Inside a beam, a 10 mm stud with a 1 mm chamfer at its tip has to be wedged by an M10 × 16 cone-point screw. This part holds that screw and backs up the stud. Yearly need: 2,400.

Take depths from the beam's side face. The part sits in a blind hole 15 across and 28 deep. In the hole's floor runs a groove 4.2 wide, along the beam, down to a depth of 31; it is as extruded and may lie 0.3 off centre. The stud comes along the beam with its axis at a depth of 20, after this part is in place, and nobody can see it arrive. The screw enters from the side face and is tightened to 8 N m, which pushes on the stud with about 4 kN.

Nothing may stand out beyond the side face. A fitter must be able to turn the part from outside.

The stud arrives blind, so the part must set its own direction. A tang 3.0 wide and 2.5 long on its foot lies parallel to the cross eye. The fitter turns the part by a screwdriver slot until the tang drops into the groove; the top then lies 1 below the side face and the eye faces the stud. The tang is 1.2 narrower than the groove because the groove may lie 0.3 off. The stud's own chamfer takes up the small angle left.

The body is 14.9 across and 27 long above the tang, and stands on the hole's floor. The eye is 10.5, at a depth of 20, and the M10 thread runs out into it.

The eye leaves 0.25 of play under the stud, and the tightened screw can lift the part by that much. The top of a body 28 long would be flush at first and then stand 0.25 beyond the side face. So the top lies 1 mm below that face, and is still 0.75 below it after the lift.

Beside the eye two webs leave 32 mm², and the screw's 4 kN gives 125 MPa there. The weakest place is the floor under the eye, on which the stud bears. Next to the tang it is 3.0 thick and 14.6 long, and lies 4.6 from the middle of a web. The slender webs hardly hold it against bending, so it takes 2 kN × 4.6 mm = 9.2 N m on 14.6 × 3.0² / 6 = 21.9 mm³, or 420 MPa. Bright 11SMnPb30 yields at about 400 MPa, so the part would be too weak in that steel, though it turns, drills and taps freely, which counts at 2,400 a year. The part is therefore of 42CrMo4, quenched and tempered to a yield point of at least 650 MPa, 1.5 times the 420; it takes longer to machine. It is zinc plated, and baked straight afterwards, because steel of this strength can take up hydrogen in the bath and crack.

The model is in CadQuery, with z = 0 on the beam's side face.

```python
"""Connector barrel, of 42CrMo4, quenched and tempered. The stud passes along x, and z = 0 lies on the beam's side face.
Turned by its slot, the barrel drops below that face once its tang finds the beam's groove."""

from math import radians, tan
import cadquery as cq

LEAD_IN = 0.5
TAP_DRILL = {4: 3.3, 5: 4.2, 6: 5, 8: 6.8, 10: 8.5}
DRILL_POINT = 140
BEAM_W = 120
GRID = 40
TANG_GROOVE_W = 4.2
BARREL_HOLE, BARREL_HOLE_L = 15, 28
BARREL_SINK = 1  # the tightened screw can lift the barrel by 0.25
BARREL_D, BARREL_L = BARREL_HOLE - 0.1, BARREL_HOLE_L - BARREL_SINK  # it stands on the floor of its hole
BARREL_EYE, BARREL_EYE_DEPTH = 10.5, BEAM_W / 2 - GRID
BARREL_THREAD_L = 19  # it runs out in the eye
TANG_W, TANG_L = TANG_GROOVE_W - 1.2, 2.5  # loose in the groove, which stays as extruded
DRIVER_SLOT_W, DRIVER_SLOT_DEPTH = 1.6, 1.5
CONE_SCREW = 10


def point_length(d):
    return d / 2 / tan(radians(DRILL_POINT / 2))


def blind_hole(d, depth, drill, drill_depth):
    """A tapped or reamed hole below z = 0, with the drilled hole beyond it."""
    return (
        cq.Workplane("XZ")
        .polyline([(0, 0), (0, -drill_depth - point_length(drill)), (drill / 2, -drill_depth), (drill / 2, -depth),
                   (d / 2, -depth), (d / 2, 0)])
        .close()
        .revolve(360, (0, 0, 0), (0, 1, 0))
    )


screw_hole = blind_hole(CONE_SCREW, BARREL_THREAD_L, TAP_DRILL[CONE_SCREW], BARREL_EYE_DEPTH)
tang_sides = (
    cq.Workplane("XY", origin=(0, 0, -BARREL_HOLE_L))
    .rarray(1, BARREL_D + TANG_W, 1, 2)
    .rect(2 * BARREL_D, BARREL_D)
    .extrude(-TANG_L)
)
eye = (
    cq.Workplane("YZ", origin=(0, 0, -BARREL_EYE_DEPTH))
    .circle(BARREL_EYE / 2)
    .extrude(BARREL_D, both=True)
)
driver_slot = (
    cq.Workplane("XY", origin=(0, 0, -BARREL_SINK))
    .rect(DRIVER_SLOT_W, 2 * BARREL_D)
    .extrude(-DRIVER_SLOT_DEPTH)
)

result = (
    cq.Workplane("XY", origin=(0, 0, -BARREL_SINK))
    .circle(BARREL_D / 2)
    .extrude(-(BARREL_L + TANG_L))
    .edges("%CIRCLE")
    .chamfer(LEAD_IN)
    .cut(tang_sides)
    .cut(screw_hole)
    .cut(eye)
    .cut(driver_slot)
)
```
